This shaft carries the rolling wrist of a hand controller and is turned directly by a motor of 1.9 N m peak. Measured rearward from the front bearing's front face, it takes 30 mm bores: bearings at 0 to 7 and 18 to 25 mm with spacers behind each, a brake hub at 36 to 48 and the rotor at 48 to 68, both with keyways for one 3 x 3 x 28 key, and an end plate with three M3 screws at radius 11 that clamps the stack; a fixed 10 mm spindle runs through the middle. Forward of the same face lie a 3 mm fixed cap with a 39 mm bore, rubber stops at radius 25 from 3 to 6.5 mm, which a 4 mm pin on the shaft must meet, and at 16 mm a wrist plate with a 22 mm hole and three M4 screws at radius 16, one of them in line with the pin; four are needed a year.

Everything on the shaft must run true to one axis, so it is turned from bar. A plain 30 mm length takes the whole stack from the rear, up to a 33 mm shoulder at the front bearing. It ends 0.3 mm inside the rotor's end face, so the end plate presses on the rotor and not on the shaft.

A 15 mm bore clears the spindle by 2.5 mm all round. In front, a 60 mm flange, 5 mm thick, holds the stop pin in a reamed hole at radius 25. A 21.96 mm spigot centres the wrist plate.

One key seat, 1.8 mm deep, serves rotor and brake hub. Peak torque puts 1.9 / 0.015 = 127 N on the key. On the 16 mm of straight flank inside the rotor that is 127 / (16 x 1.8) = 4.4 MPa in the shaft's seat and 127 / (16 x 1.2) = 6.6 MPa in the rotor's keyway, little for either. The seat lies midway between two M3 holes, which it overlaps in length. Aluminium keeps the moving wrist light, and 7075 gives hard threads.

The model, in CadQuery:

```python
"""Roll shaft. Hollow; one key drives rotor and brake hub, its flange carries the stop pin, and its spigot centres the wrist plate.
z points forward along the axis; the front bearing's front face lies at z = 70"""

from math import cos, radians, sin
import cadquery as cq

PITCH = {2: 0.4, 2.5: 0.45, 3: 0.5, 4: 0.7, 5: 0.8, 6: 1, 8: 1.25}
LEAD_IN = 0.3
PIN_PRESS = 0.02
HOUSING_END = 70
ROTOR_Z = 2
ROLL_SHAFT_D, KEY, KEY_Z, KEY_SEAT = 30, 3, (4.5, 32.5), 1.8  # DIN 6885 A 3 x 3 x 28
ROLL_BOLT_R = 25
FLANGE_Z = 86
FLANGE_SPIGOT = 22
FLANGE_SCREW_R = 16
END_SCREW_R = 11


def tight(d):
    """The reamed hole that an m6 pin is pressed into."""
    return round(d - PIN_PRESS, 2)


def polar(r, angle):
    return r * cos(radians(angle)), r * sin(radians(angle))


def ring_of(r, angles=(90, 210, 330)):
    return [polar(r, a) for a in angles]


def level(body, z):
    """The body with a workplane at height z."""
    return body.copyWorkplane(cq.Workplane("XY", origin=(0, 0, z)))


def tap(body, z, points, m, depth, into):
    """Blind threads, drilled three pitches deeper; into is the sign of the drilling direction along z."""
    return (
        level(body, z)
        .pushPoints(points)
        .circle(m / 2)
        .cutBlind(into * depth)
        .pushPoints(points)
        .circle(round(m - PITCH[m], 1) / 2)
        .cutBlind(into * (depth + 3 * PITCH[m]))
    )


end, z = ROTOR_Z + 0.3, HOUSING_END
top = FLANGE_Z + 3
bore_r = 15 / 2
shaft_r = ROLL_SHAFT_D / 2
spigot_r = (FLANGE_SPIGOT - 0.04) / 2

# The half section, with the corners at its two ends chamfered, the bore's too
part = (
    cq.Workplane("XZ")
    .polyline([
        (bore_r + LEAD_IN, end),
        (shaft_r - LEAD_IN, end),
        (shaft_r, end + LEAD_IN),
        (shaft_r, z),
        (33 / 2, z),
        (33 / 2, z + 3.5),
        (40 / 2, z + 3.5),
        (40 / 2, z + 7),
        (60 / 2, z + 7),
        (60 / 2, z + 12),
        (42 / 2, z + 12),
        (42 / 2, FLANGE_Z),
        (spigot_r, FLANGE_Z),
        (spigot_r, top - LEAD_IN),
        (spigot_r - LEAD_IN, top),
        (bore_r + LEAD_IN, top),
        (bore_r, top - LEAD_IN),
        (bore_r, end + LEAD_IN),
    ])
    .close()
    .revolve(360, (0, 0), (0, 1))
)

part = tap(part, FLANGE_Z, ring_of(FLANGE_SCREW_R), 4, 8, -1)
part = tap(part, end, ring_of(END_SCREW_R), 3, 8.5, 1)

# The stop pin's reamed hole, with a lead-in
part = (
    level(part, z + 12)
    .pushPoints([(0, ROLL_BOLT_R)])
    .cskHole(tight(4), tight(4) + 2 * LEAD_IN, 90, depth=5)
)

# The roll shaft's key, on the floor of its seat
key = (
    cq.Workplane("XZ", origin=(0, KEY_SEAT - ROLL_SHAFT_D / 2, sum(KEY_Z) / 2))
    .slot2D(KEY_Z[1] - KEY_Z[0], KEY, 90)
    .extrude(KEY)
)

result = part.cut(key)
```
